- Visible floor of the slot through which a robot's lidar looks out. It carries the lidar and the inner ends of two wall liners.
- Datum: the lidar's centre, at the top of the supporting pillars; y rearward, z up.
- Pillars with M3 threads: four at x = ±19, y = ±19, shared with the lidar's feet, and two at x = ±110, y = 92.
- Lidar: 48 mm square, 35 mm high, 110 g, with its lead leaving downward at the centre. A steel deck lies at z = 38.1.
- Liners: out to x = ±51 their back faces are at y = 41.5; from there they slant back to y = 153 at x = ±213. Each needs an M3 thread at x = ±42, z = 20.6, driven from the front.
- Two posts of the frame, 20 mm square, pass the floor at x = ±50, y = 70.
- The front cover's opening is a rounded arc, about 62 mm ahead of the datum in the middle and 226 mm to each side at y = 170. An even, narrow gap should show.
- White, to match the covers. 2,000 a year.

Height decides this part: 38.1 mm less the lidar's 35 leaves 3.1 mm for the floor and its clearance. A moulded floor stiff enough over this width would use that up. Laser-cut DC01 steel of 1.52 mm leaves about 1.6 mm above the lidar.

The front edge follows the cover's opening with a 1 mm gap; a laser cuts that curve without a tool. The cover is moulded in ABS, and over the 226 mm to each side 20 K of cooling shrinks it about 0.33 mm more than the steel, which alone would close a gap of 0.3 mm. With 0.5 mm for the moulding's tolerance and 0.1 mm for paint that makes 0.93 mm. The outer wings reach back under the liners to the two far pillars, so the floor rests on six points.

Behind the lidar a flange 100 mm wide is folded up. Its front face stands at y = 41.5, against the liners, and two clinch nuts in it take their screws. It ends 1 mm below the deck, so it cannot lift it.

A 14 mm hole under the lidar passes the lead. The sheet is painted white after drilling.

The part in FreeCAD (millimetres):

```python
"""Slot floor, in the robot's axes: the datum, at the lidar's centre on top of the pillars, is at (0, -170, 142.35)."""

import math
import FreeCAD as App
import Part
from FreeCAD import Vector

SIDES = (1, -1)
AFT = Vector(0, 1, 0)
SKIN = [(25, 245.5, 260, 244, 2.95, 2.4), (90, 243.3, 254, 238, 2.6, 2.4), (140, 239, 245, 231, 2.3, 2.4), (180, 232, 235, 223, 2.1, 2.4),
        (230, 219, 221, 210, 2, 2.35), (290, 199, 201, 190, 1.95, 2.3), (345, 183, 184, 175, 1.9, 2.25), (390, 178, 178, 171, 1.9, 2.2),
        (430, 182, 181, 177, 1.9, 2.15), (470, 187, 185, 186, 1.95, 2.15), (545, 191, 188, 196, 2.05, 2.1), (610, 183, 178, 188, 2.1, 2.1),
        (660, 160, 155, 163, 2.1, 2.1), (700, 121, 116, 122, 2.1, 2.1), (725, 75, 72, 75, 2.05, 2.05), (739.3, 21, 20, 21, 2, 2)]
LEAN = 0.02  # draft of the flanks at the seam
FLOOR_GAP = 1  # to the cover's opening, which shrinks more than the steel in the cold
SLOT_Z0 = 144
SLOT_Z1 = 180
SLOT_END = -17
SLOT_LIP = 13
LINER_IN = (32, 52, -131)
LINER_T = 2.5
LINER_SCREWS = ((42, 163), (222, 166))
BASE_Z = 86
BASE_T = 6.35
BASE_TOP = BASE_Z + BASE_T
FLOOR_T, PILLAR = 1.52, 50
FLOOR_Z = BASE_TOP + PILLAR
LIDAR_Y = -170
LIDAR_PITCH = 38
FLOOR_PILLAR = (110, -78)
CLINCH = {3: (4.2, 6.3, 1.5), 4: (5.4, 7.9, 2)}  # self-clinching nuts: hole, across, high


def both(points):
    """Each point and its twin on the other side."""
    return [(s * p[0], *p[1:]) for p in points for s in SIDES]


def corners(at, size):
    return [(at[0] + i * size[0] / 2, at[1] + j * size[1] / 2) for i in SIDES for j in SIDES]


def rounded(points):
    """A closed outline through (u, v) or (u, v, corner radius)."""
    turns = []
    for before, p, after in zip(points[-1:] + points[:-1], points, points[1:] + points[:1]):
        at = Vector(p[0], p[1], 0)
        if len(p) == 2:
            turns.append((at,))
            continue
        a = (Vector(before[0], before[1], 0) - at).normalize()
        b = (Vector(after[0], after[1], 0) - at).normalize()
        half = a.getAngle(b) / 2
        reach = p[2] / math.tan(half)
        middle = at + (a + b).normalize() * (p[2] / math.sin(half) - p[2])
        turns.append((at + a * reach, middle, at + b * reach))
    edges = []
    for turn, after in zip(turns, turns[1:] + turns[:1]):
        if len(turn) == 3:
            edges.append(Part.Arc(*turn).toShape())
        edges.append(Part.LineSegment(turn[-1], after[0]).toShape())
    return Part.Face(Part.Wire(edges))


SKIN_RUN = [sum(math.dist(a[:2], b[:2]) for a, b in zip(SKIN[:k], SKIN[1:])) for k in range(len(SKIN))]


def skin_bends():
    """Second derivatives of the natural spline through each column of SKIN."""
    u, bends = SKIN_RUN, [[0.0] * 6 for _ in SKIN]
    for _ in range(60):
        for k in range(1, len(SKIN) - 1):
            a, b = u[k] - u[k - 1], u[k + 1] - u[k]
            bends[k] = [(6 * ((r - q) / b - (q - p) / a) - a * m - b * n) / (2 * (a + b))
                        for p, q, r, m, n in zip(*SKIN[k - 1:k + 2], bends[k - 1], bends[k + 1])]
    return bends


SKIN_BENDS = skin_bends()


def skin_row(u, inset=0.0):
    """The row at the distance u up the flank, moved inward by inset."""
    if inset:
        here, ahead = skin_row(u), skin_row(u + 0.01)
        rate = [(b - a) / (ahead[0] - here[0]) for a, b in zip(here, ahead)]
        drop = inset * rate[1] / math.hypot(1, rate[1])
        return [here[0] + drop, *(here[i] + rate[i] * drop - inset * math.hypot(1, rate[i]) for i in (1, 2, 3)), *here[4:]]
    k = max(0, min(sum(r <= u for r in SKIN_RUN), len(SKIN) - 1) - 1)
    h = SKIN_RUN[k + 1] - SKIN_RUN[k]
    t = (u - SKIN_RUN[k]) / h
    return [(1 - t) * p + t * q + h * h / 6 * (((1 - t) ** 3 - 1 + t) * m + (t ** 3 - t) * n)
            for p, q, m, n in zip(*SKIN[k:k + 2], *SKIN_BENDS[k:k + 2])]


def solve(f, low, high):
    """Where the rising function f passes zero."""
    for _ in range(40):
        low, high = ((low + high) / 2, high) if f((low + high) / 2) < 0 else (low, (low + high) / 2)
    return low


def skin_at(z, inset=0.0):
    return solve(lambda u: skin_row(u, inset)[0] - z, -10, SKIN_RUN[-1])


def skin_point(row, degrees):
    """A point of the front half of the skin, at height 0."""
    half, deep, n = row[1], row[2], row[4]
    c, s = math.cos(math.radians(degrees)), math.sin(math.radians(degrees))
    q = (abs(c) ** n + abs(s) ** n) ** (-1 / n)
    return Vector((half - LEAN * deep * s * q) * c * q, -deep * s * q, 0)


def skin_arcs(z, inset):
    """The outline of the skin's front half at one height as a chain of arcs, for a plate that follows it."""
    row = skin_row(skin_at(z, inset), inset)
    edges = [Part.Arc(*[skin_point(row, start + step) for step in (0, 15, 30)]).toShape() for start in range(0, 180, 30)]
    edges.append(Part.LineSegment(skin_point(row, 180), skin_point(row, 0)).toShape())
    return Part.Face(Part.Wire(edges))


def tab(w, h, r=3):
    """A plain flange with rounded corners."""
    return rounded([(-w / 2, 0), (w / 2, 0), (w / 2, h, r), (-w / 2, h, r)])


def slot_floor_outline(gap):
    return skin_arcs(SLOT_Z0, SLOT_LIP - 1 + gap)


LIDAR_SPOTS = corners((0, LIDAR_Y), (LIDAR_PITCH, LIDAR_PITCH))
PILLAR_SPOTS = LIDAR_SPOTS + both([FLOOR_PILLAR])


def slot_floor():
    t = FLOOR_T
    half, y = LINER_IN[1] - 2, LINER_IN[2] + LINER_T - t
    wing = [(half, y), (half, y - 2), (half + 3, y - 2), (half + 3, y + 6, 2), (100, -68, 5), (124, -68, 5), (196, SLOT_END - 1, 5), (300, SLOT_END - 1), (300, -300)]
    outline = rounded(wing + [(-p[0], *p[1:]) for p in wing[::-1]])
    plate = slot_floor_outline(FLOOR_GAP).extrude(Vector(0, 0, t)).common(outline.extrude(Vector(0, 0, t)))
    plate.translate(Vector(0, 0, FLOOR_Z))

    # the flange, bent up to an inner radius of t
    edge = Part.Face(Part.makePolygon([Vector(-half, y, FLOOR_Z), Vector(-half, y, FLOOR_Z + t), Vector(half, y, FLOOR_Z + t),
                                       Vector(half, y, FLOOR_Z), Vector(-half, y, FLOOR_Z)]))
    bend = edge.revolve(Vector(0, y, FLOOR_Z + 2 * t), Vector(1, 0, 0), 90)
    flange = tab(2 * half, SLOT_Z1 - FLOOR_Z - 2 * t - 0.5).rotated(Vector(0, 0, 0), Vector(1, 0, 0), 90)
    flange = flange.translated(Vector(0, y + 2 * t, FLOOR_Z + 2 * t)).extrude(Vector(0, -t, 0))
    part = plate.fuse([bend, flange]).removeSplitter()

    holes = [Part.makeCylinder(3.4 / 2, t + 2, Vector(px, py, FLOOR_Z - 1)) for px, py in PILLAR_SPOTS]
    holes.append(Part.makeCylinder(14 / 2, t + 2, Vector(0, LIDAR_Y, FLOOR_Z - 1)))
    # drilled holes for clinch nuts
    x, z = LINER_SCREWS[0]
    holes += [Part.makeCylinder(CLINCH[3][0] / 2, t + 0.2, Vector(*p), AFT) for p in both([(x, y + t - 0.1, z)])]
    return part.cut(holes)


result = slot_floor()
Part.show(result)
```
